- Carries two clamped semiconductor stacks in a power module, and passes 350 W from each to an earthed heat sink.
- Datum: middle of the sink face, x lengthwise.
- Sink: land 92 x 50 mm, four M5 screws at (±40, ±19).
- Stacks at x = ±16.5. Each starts with a ceramic disc 32 x 1 mm, underside at z = 9.5, pressed down with 6 kN. Its top is live: 4,000 V test, in gel, with at least 3 mm of surface path.
- Each stack is held by four M4 screws, 12.5 mm either side of its axis in x and at y = ±15.5. Their tips reach down to z = 3.05.
- Plastic housing: foot at z = 8, with two 3.2 mm dowels, 2.5 long, at (-16.5, 20) and (16.5, -20), the second flatted to 2.7 mm along the line between them. Outline 69 x 50 mm, with necks 26.4 wide from x = -46 to 45.8, and inner corners of 5.8 mm radius round the sink's screws. Its floor, 1.2 thick, lies on this part, with a 27.6 mm hole round each stack's axis.
- Adhesive bead under the foot: 1.5 wide, 0.5 thick, centred 1.5 inside that outline.
- Gel must not leak to the sink. Mass matters.
- 10,000 a year.

Heat and flatness decide this part: half-hard copper, milled from bar and nickel plated. It is 8 mm thick, as the housing's foot sets.

Two pedestals, 27 mm across and 1.5 high, carry the ceramics. Each ceramic overhangs by 2.5 mm, so with its 1 mm edge the surface path is 3.5 mm. Being raised, both pedestals can be lapped together to one level.

The M4 threads are blind: full thread 6.1 deep and drill 7.2, flat-bottomed, which leaves 0.8 mm of copper. The sink face stays whole and the gel stays in. The holes must be finished with a flat-ended cutter and a bottoming tap: the point of a common 118° drill would go 1.0 mm deeper, to 8.2, and pierce the sink face. The screws engage 4.95 mm; 1.5 kN each is 24 MPa on the thread's cylinder.

The clamp load bends the plate between its screws: 3,000 N x 9.8 mm on a 33 x 8 mm section is 83 MPa, which half-hard copper bears. The sink face is cut last.

A 0.5 mm groove takes the bead, so that the foot sits on metal. The dowel holes are 3.3 mm, 3 deep.

The part in build123d (millimetres):

```python
"""Baseplate. Each ceramic overhangs a lapped pedestal: 3.5 of creepage through gel from the live copper bar on the ceramics to earth, and 2.5 of gel and housing floor under that bar."""

from build123d import *

BASE_L, WIDTH, BASE_T = 92, 50, 8
MOUNT_X, MOUNT_Y, MOUNT_D, MOUNT_CSK = 40, 19, 6.6, 8
PEDESTAL_D, PEDESTAL_H, SEAL_INSET, SEAL_W, SEAL_T = 27, 1.5, 1.5, 1.5, 0.5
CLAMP_THREAD, TAP_DRILL, TAP_DEPTH, DRILL_DEPTH = 4, 3.3, 6.1, 7.2  # blind, so that the face for the sink stays whole
DOWEL_Y = 20
DOWEL_DEPTH = 3
STACK_X = 16.5
CLAMP_X = 12.5
CLAMP_Y = 15.5
BODY_X = 34.5
NECK_Y = 13.2
SHROUD_X = 45.8
MOUNTS = [(i * MOUNT_X, j * MOUNT_Y) for i in (-1, 1) for j in (-1, 1)]
STACKS = [(-STACK_X, 0), (STACK_X, 0)]
CLAMPS = [(x + i * CLAMP_X, j * CLAMP_Y) for x, _ in STACKS for i in (-1, 1) for j in (-1, 1)]
DOWELS = [(-STACK_X, DOWEL_Y), (STACK_X, -DOWEL_Y)]
ON_FLOOR = (Align.CENTER, Align.CENTER, Align.MIN)
FROM_LEFT = (Align.MIN, Align.CENTER)


def level(z):
    return Plane.XY.offset(z)


def case_plan(inset, left, right):
    """The body with its necks from left to right, hollowed round the mounting screws."""
    with BuildSketch() as plan:
        Rectangle(2 * (BODY_X - inset), WIDTH - 2 * inset)
        with Locations((left, 0)):
            Rectangle(right - left, 2 * (NECK_Y - inset), align=FROM_LEFT)
        fillet([v for v in plan.vertices() if abs(v.X) <= BODY_X and abs(v.Y) <= NECK_Y], MOUNT_Y - NECK_Y + inset)
    return plan.sketch


def inner_plan(inset):
    return case_plan(inset, inset - BASE_L / 2, SHROUD_X - inset)


def make_base_seal():
    # A bead of neutral (alkoxy) silicone adhesive in a groove keeps the gel in; dowels and the module's terminal straps, folded over its cover, take the housing's loads
    with BuildPart() as seal:
        with BuildSketch():
            add(inner_plan(SEAL_INSET))
            offset(amount=SEAL_W / 2)
            add(inner_plan(SEAL_INSET + SEAL_W / 2), mode=Mode.SUBTRACT)
        extrude(amount=SEAL_T)
    return seal.part


with BuildPart() as base:
    Box(BASE_L, WIDTH, BASE_T, align=ON_FLOOR)
    with Locations(level(BASE_T)):
        with Locations(*MOUNTS):
            CounterSinkHole(MOUNT_D / 2, MOUNT_CSK / 2, counter_sink_angle=90)
        with Locations(*CLAMPS):
            CounterBoreHole(TAP_DRILL / 2, CLAMP_THREAD / 2, TAP_DEPTH, DRILL_DEPTH)
        with Locations(*DOWELS):
            Hole(TAP_DRILL / 2, DOWEL_DEPTH)
        with Locations(*STACKS):
            Cylinder(PEDESTAL_D / 2, PEDESTAL_H, align=ON_FLOOR)
    with Locations(level(BASE_T - SEAL_T)):
        add(make_base_seal(), mode=Mode.SUBTRACT)

result = base.part
```
